A servo motor's rotor needs a ring at each end of its core. The ring retains the magnets endwise and holds metal that can be drilled away in balancing.

- Shaft seat: 25.00 mm, steel. The rear ring fills the 4 mm between core and shaft collar; the front one has 7 mm of room, up to the fixed hub of the front flange.
- Magnets on the core: 57.1 mm across.
- A thin sleeve with a bore of 57.4 mm is pushed over ring and magnets from the end, and must not catch on the magnets' edges.
- The ring must not bridge the magnets' flux.
- Speed 3000 rpm; rotor mass 2.1 kg, to be balanced to G2.5. The key that holds the core stands out of the shaft on one side and leaves about 110 g mm there. The ring must stay tight at 100 °C.
- Two for each rotor, 40,000 a year.

Steel would short the magnets' flux at the core's ends, so the ring is free-cutting brass, which also drills easily. It is a plain round part, turned, bored and parted from bar. One size fits both ends: 4 mm thick, as the gap at the collar demands.

The bore is 24.95 mm, 0.05 mm under the seat. At 180 °C it grows by about 0.08 mm and slips on. At a running temperature of 100 °C brass gains only about 0.02 mm on the steel, so the ring stays tight.

The outside is 57.2 mm, just over the magnets, with a 0.5 mm chamfer that leads the sleeve past their edges.

G2.5 at 3000 rpm allows about 17 g mm for this rotor. A flat-bottomed hole 5 mm wide and 3 mm deep at radius 24 mm removes about 12 g mm. Five such holes in each ring, 15° apart, take away the key's 110 g mm, and there is room for more. The last holes can be shallower: one 1 mm deep removes about 4 g mm, which is a fine enough step.

Aluminium would not carry the flux either, but a ring of this size would hold too little metal: twelve such holes round half of each ring would take away only about 60 g mm of the key's 110, and leave about 50. Brass is three times as heavy. The two rings add about 0.1 kg to what the rotor would weigh with aluminium ones, which hardly moves the 17 g mm.

The model, in CadQuery:

```python
"""Balance ring."""

import cadquery as cq

ROTOR_D = 51
MAGNET_T = 3
GLUE = 0.05
SLEEVE_PLAY = 0.15
RING_T = 4
RING_EDGE = 0.5
SLEEVE_BORE = ROTOR_D + 2 * (GLUE + MAGNET_T + SLEEVE_PLAY)
CORE_SEAT_D = 25
RING_BORE = CORE_SEAT_D - 0.05  # free-cutting brass, which slips on at 180 C
RING_D = SLEEVE_BORE - 4 * GLUE  # a little over the magnets, so that its chamfer leads the sleeve past their edges

ring = (
    cq.Workplane("XY")
    .circle(RING_D / 2)
    .circle(RING_BORE / 2)
    .extrude(RING_T)
    .edges("%CIRCLE")
    .chamfer(RING_EDGE)
)

result = ring
```
